- Upper and rear wall of a hollow arm that carries a stirring head and tilts back by 80 degrees.
- Datum: the stirrer's axis and the arm's underside; y to the rear.
- Two side plates, 82 mm apart inside. Their edge runs 40 mm up as far as y 160, then down a leg that leans 30 degrees, 20 mm behind the hinge's line.
- Hinge: y 199.3, 68 mm below the datum.
- A post stands inside the leg, with the same lean. It ends 10 mm above the hinge. Its rear face, 16 mm behind the hinge, carries a rubber pad 72 wide, 16 high and 2 thick, centred 26 mm below the hinge.
- Tilted back, the arm must rest flat on that pad, with about 62 N.
- With the arm down, a torsion spring round the hinge presses on the rear wall from inside with about 102 N, 48 mm above the hinge and 19.5 mm beside the middle.
- Front: a curved plate of inner radius 46 mm about the stirrer's axis.
- A motor cap's collar enters from above with a 72.6 mm spigot, on the stirrer's axis.
- Steam; wiped daily; visible.

One strip can be roof, rear wall and stop at once. It is 1.5 mm 304, 82 mm wide, so that it fits between the side plates and is welded to them.

From the front it runs level, then bends by 60 degrees down the leg. The rear wall ends 16 mm above the hinge, because further down it would swing into the post. There it bends the other way, by 80 degrees, into a foot 18 mm long that points to the rear. When the arm is tilted by 80 degrees, this foot lies parallel to the post and covers the whole height of the pad. The load bends it by 62 N × 9 mm / (82 × 1.5² / 6) = 18 MPa.

The spring loads the rear wall more, between its welded sides. If only 40 mm of the wall's height carries it, the stress is 102 N × 60.5 mm × 21.5 mm / 82 mm / (40 × 1.5² / 6) = 108 MPa, about half of the 210 MPa at which 304 yields.

The front edge is cut to a radius of 46 mm for the curved plate. A 73 mm hole takes the collar's spigot with 0.2 mm all round.

The foot's corners are rounded by 4 mm and its edges broken by 0.3 mm, since it sticks out where hands pass.

The part in CadQuery (millimetres):

```python
"""Arm top."""

import math
import cadquery as cq

sin = lambda degrees: math.sin(math.radians(degrees))
cos = lambda degrees: math.cos(math.radians(degrees))
tan = lambda degrees: math.tan(math.radians(degrees))
EDGE_BREAK = 0.3  # sheets too large to tumble have the cut edges that a hand meets broken as they are brushed
ARM_Z = 324
ARM_W = 85
ARM_H = 40
ARM_T = 1.5
NOSE_R, ARM_BACK_Y, LEAN = 47.5, 160, 30
PIVOT_Z, LIFT = 256, 80
PIVOT_Y = ARM_BACK_Y + (ARM_Z + ARM_H - PIVOT_Z) * tan(LEAN) - ARM_H / 2 / cos(LEAN)
CAP_OPENING = 73
POST_REAR = 16
PAD = (72, 2, 16)
STOP_FOOT = 18
LEG_GAP = (POST_REAR + PAD[1] + ARM_T - ARM_H / 2 * cos(LIFT)) / sin(LIFT)  # the leg's rear wall ends here in a foot, which lies flat on the pad when the head is up


def outline(points):
    """A sketch through corners (x, y), or (x, y, radius) where they are round."""
    corners = [p[:2] for p in points]
    sketch = cq.Sketch().polygon(corners + corners[:1])
    for x, y, radius in (p for p in points if len(p) == 3):
        sketch = sketch.reset().vertices(cq.selectors.NearestToPointSelector((x, y, 0))).fillet(radius)
    return sketch.reset()


def folded(line, thick):
    """The section of a wall that lies to the left of a line of points (x, y, inside radius)."""
    ways = [cq.Vector(b[0] - a[0], b[1] - a[1], 0).normalized() for a, b in zip(line, line[1:])]
    near, far = [], []
    for point, a, b in zip(line, ways[:1] + ways, ways + ways[-1:]):
        over = cq.Vector(-a.y - b.y, a.x + b.x, 0) * (thick / (1 + a.dot(b)))
        left = a.cross(b).z > 0
        near.append((*point[:2], *[r + thick * left for r in point[2:]]))
        far.append((point[0] + over.x, point[1] + over.y, *[r + thick * (not left) for r in point[2:]]))
    return outline(near + far[::-1])


def on_leg(rear, up):
    """A point of the leg, given from the pivot, as (y, z) of the arm."""
    return PIVOT_Y + rear * cos(LEAN) - up * sin(LEAN), PIVOT_Z - ARM_Z + rear * sin(LEAN) + up * cos(LEAN)


def nose_trim():
    """What the arm's top and floor lose to the round nose."""
    y = -(NOSE_R - ARM_T) * cos(math.degrees(math.asin((ARM_W / 2 - ARM_T) / (NOSE_R - ARM_T))))
    return (
        cq.Workplane("XY")
        .center(0, y - ARM_W / 2)
        .rect(2 * ARM_W, ARM_W)
        .extrude(ARM_H)
        .cut(cq.Workplane("XY").circle(NOSE_R - ARM_T).extrude(ARM_H))
    )


toe = on_leg(ARM_H / 2 + STOP_FOOT * sin(LIFT), LEG_GAP - STOP_FOOT * cos(LIFT))
section = folded([toe, (*on_leg(ARM_H / 2, LEG_GAP), ARM_T), (ARM_BACK_Y, ARM_H, ARM_T), (-NOSE_R, ARM_H)], ARM_T)
top = (
    cq.Workplane("YZ", origin=(ARM_T - ARM_W / 2, 0, 0))
    .placeSketch(section)
    .extrude(ARM_W - 2 * ARM_T)
    .edges()
    .filter(lambda e: e.Length() < 2 * ARM_T and e.Center().y > toe[0] - ARM_T)
    .fillet(4)
    .cut(nose_trim())
    .cut(cq.Workplane("XY", origin=(0, 0, ARM_H)).circle(CAP_OPENING / 2).extrude(-ARM_T))
)
# round the foot, and on along both sides
top = top.edges("|X").sort(lambda e: e.Center().y)[-2:].chamfer(EDGE_BREAK)

result = top
```
